A spiral spring that rewinds a rope spool lies open on top of a bearing cap, on a wearer's back. It needs a housing that also anchors its outer end and can be turned by hand two turns to wind it before it is fixed. Measured from the shaft's axis and the cap's top face, the 0.25 mm strip fills 1 to 9 mm in height and coils out to 18.5 mm radius. Its outer hook leaves at 0° and is folded back at 23 mm radius.

The cap has a low centring disc, 41.4 mm across, and M3 inserts at 28 mm radius, at 45 and 225°. Screw heads 3 mm high stand at 33 mm radius at 0, 90, 180 and 270°. The spring gives up to 65 N mm. Nothing may rise more than 25 mm above the cap. Ten a year.

The forces are small: 65 N mm at 23 mm radius is under 3 N on the hook. Nylon printed in powder carries that with 2 mm walls and needs no mould for ten pieces.

The cup is 46 mm outside and 42 inside. It is wound just above the screw heads, then drops onto the centring disc. It is 9.5 mm deep inside, half a millimetre over the spring. A 0.8 mm slot through the wall, open at the bottom, lets the cup drop over the hook, whose folded end then lies against the outside.

Two ears, 9 mm wide and 3 mm thick, give the fingers a hold for winding and then take the M3 screws. At 45° they pass between the screw heads. The top edge is rounded to 2.5 mm, because a chair back or a sleeve rubs there. In all it stands 11.5 mm high.

The part in build123d (millimetres):

```python
"""Spring cover."""

from build123d import *

LOW = (Align.CENTER, Align.CENTER, Align.MIN)
CUT = Mode.SUBTRACT
M3_CLEAR = 3.4
COVER_D, COVER_H, COVER_WALL, COVER_EAR_R, EAR_T = 46, 11.5, 2, 28, 3
COVER_EARS = PolarLocations(COVER_EAR_R, 2, 45).locations

with BuildPart() as part:
    Cylinder(COVER_D / 2, COVER_H, align=LOW)
    fillet(part.edges().group_by(Axis.Z)[-1], 2.5)
    with BuildSketch():
        SlotCenterToCenter(2 * COVER_EAR_R, 9, rotation=45)
    extrude(amount=EAR_T)
    Cylinder(COVER_D / 2 - COVER_WALL, COVER_H - COVER_WALL, align=LOW, mode=CUT)
    with Locations((COVER_D / 2, 0)):  # slot for the spring's outer hook
        Box(3 * COVER_WALL, 0.8, COVER_H - COVER_WALL, align=LOW, mode=CUT)
    with Locations(COVER_EARS):
        Hole(M3_CLEAR / 2)

result = part.part
```
